A laboratory chiller needs a lid that closes its cabinet, keeps the tops of two loose side panels from tilting out, and leaves the tank's fill cap within reach of the fingers. Positions are in mm from the centre line (x, to the right seen from behind), the rear face (y) and the floor (z): the side panels are 364 mm apart outside and 573.8 high; the front uprights end at y 616 and have a notch below z 557.5, above a console that reaches z 552; the rear wall has M5 threads at x ±166, z 512.5, and a level window up to z 538 between x -130 and -108 that must stay visible. The 69 mm fill cap stands at x -76, y 169 with its top at z 573.3, and the tank's foam lagging round it ends at z 553.8. Coolant may be spilled round the cap and must not reach the mains parts in the cabinet, the lid must be earthed through its screws, and 2,000 lids a year are wanted.

Two screws at the rear are enough if the front edge hooks in. The nose therefore ends in an inward lip at z 555, which reaches 5 mm under the notched uprights and clears the console by 3 mm.

The lid is 1.21 mm DC01 steel, cut and bent, then powder coated against spilled coolant. Its cut edges are drawn square, but are brushed to R0.2 before bending, as fingers reach through the hole. Its side lips are 20 mm deep and stand 0.8 mm outside the side panels, so these cannot tilt off their seats while the lid is on. The front has an 8 mm bevel.

At the back, two ears 36 mm wide run down to the threads. Between them the edge stops at z 546, 8 mm above the level window. The screw holes are upright slots of 9 x 5.5 mm, which take up height errors between hook and threads. Each screw needs a serrated lock washer under its head, whose teeth cut the coating and so earth the lid. A 120 mm hole round the fill cap leaves about 25 mm on every side for fingers. By itself this hole would let spilled coolant run down beside the tank to the mains parts. A closed-cell foam ring, 120 mm inside, 140 mm outside and 28 mm high, is therefore glued under its rim after coating; the fitted lid squeezes it to 20 mm on the tank's lagging, and a spill stays inside it until it is wiped up. The model below is the steel lid alone: the coating isn't drawn, and the lock washers and the foam ring are separate parts.

The part in OpenSCAD (millimetres):

```openscad
// Cover.

$fn = 96;

WIDTH = 368;
DEPTH = 620;
HEIGHT = 575;
T = 1.21;
CORNER = 2 * T + 0.3;  // a flange ends so far short of the next wall
SCREW_HOLE = 5.5;
HOOK_Y = 616;
HOOK_LAP = 5;
EAR_W = 36;
EAR_H = 41;
EAR_R = 8;
EAR_Z = 505;
EAR_SCREW = [166, 512.5];
COVER_LIP = 20;
COVER_BEVEL = 8;
FILL_HOLE = 120;
TRAY_X = -76;
TANK = [TRAY_X, 169];

XZ = [90, 0, 0];
YZ = [90, 0, 90];
BEND_STEPS = 24;

half = WIDTH / 2;
lip = HEIGHT - COVER_LIP;
nose = DEPTH + 2;
bevel = COVER_BEVEL;

module prism(plane, corners, start, end) {
    rotate(plane) translate([0, 0, start])
        linear_extrude(end - start) polygon(corners);
}

// Unit normal to the left of the line from a to b.
function left(a, b) = [a.y - b.y, b.x - a.x] / norm(b - a);

// Line through the sheet at a given depth, with an arc at each left-hand bend.
function sheet_line(corners, depth, t) =
    let (last = len(corners) - 1,
         n = [for (i = [0 : last - 1]) left(corners[i], corners[i + 1])])
    concat(
        [corners[0] + depth * n[0]],
        [for (i = [1 : last - 1])
            let (u = n[i - 1], v = n[i],
                 centre = corners[i] + (u + v) * (2 * t / (1 + u * v)),
                 from = atan2(-u.y, -u.x),
                 turn = acos(u * v))
            for (k = [0 : BEND_STEPS])
                let (a = from + turn * k / BEND_STEPS)
                centre + (2 * t - depth) * [cos(a), sin(a)]],
        [corners[last] + depth * n[last - 1]]
    );

// Bent sheet. The corners trace one face of its section; the metal lies to their left.
module folded(plane, corners, start, end, t = T) {
    outer = sheet_line(corners, 0, t);
    inner = sheet_line(corners, t, t);
    prism(plane,
          concat(outer, [for (i = [len(inner) - 1 : -1 : 0]) inner[i]]),
          start, end);
}

module holes(places, d, reach = 4) {
    for (p = places)
        translate(p) cylinder(d = d, h = 2 * reach, center = true, $fn = 240);
}

module slot(length, width) {
    hull()
        for (s = [-1, 1])
            translate([0, s * (length - width) / 2]) circle(d = width);
}

module back() {
    top = HEIGHT - CORNER;
    difference() {
        union() {
            translate([-half, EAR_Z + EAR_H])
                square([WIDTH, top - EAR_Z - EAR_H]);
            for (s = [-1, 1])
                translate([s * (half - EAR_W / 2), EAR_Z])
                    hull() {
                        for (x = [-1, 1])
                            translate([x * (EAR_W / 2 - EAR_R), EAR_R]) circle(EAR_R);
                        translate([-EAR_W / 2, EAR_R])
                            square([EAR_W, top - EAR_Z - EAR_R]);
                    }
        }
        for (s = [-1, 1])
            translate([s * EAR_SCREW[0], EAR_SCREW[1]]) slot(9, SCREW_HOLE);
    }
}

module cover() {
    difference() {
        union() {
            folded(XZ, [[half, lip], [half, HEIGHT], [-half, HEIGHT], [-half, lip]],
                   HOOK_LAP + 0.5 - HOOK_Y, T - CORNER);
            folded(YZ, [[HOOK_Y - HOOK_LAP, lip], [nose, lip], [nose, HEIGHT - bevel],
                        [nose - bevel, HEIGHT], [-T, HEIGHT], [-T, lip]],
                   CORNER - half, half - CORNER);
            for (x = [-half, half - T])  // the side lips run on to close the nose
                prism(YZ, [[nose - 12, lip], [nose, lip], [nose, HEIGHT - bevel],
                           [nose - bevel + CORNER, HEIGHT - CORNER],
                           [nose - 12, HEIGHT - CORNER]], x, x + T);
            rotate(XZ) linear_extrude(T) back();
        }
        holes([[TANK.x, TANK.y, HEIGHT]], FILL_HOLE);  // finger room round the fill cap; a foam ring is glued under the rim
    }
}

cover();
```
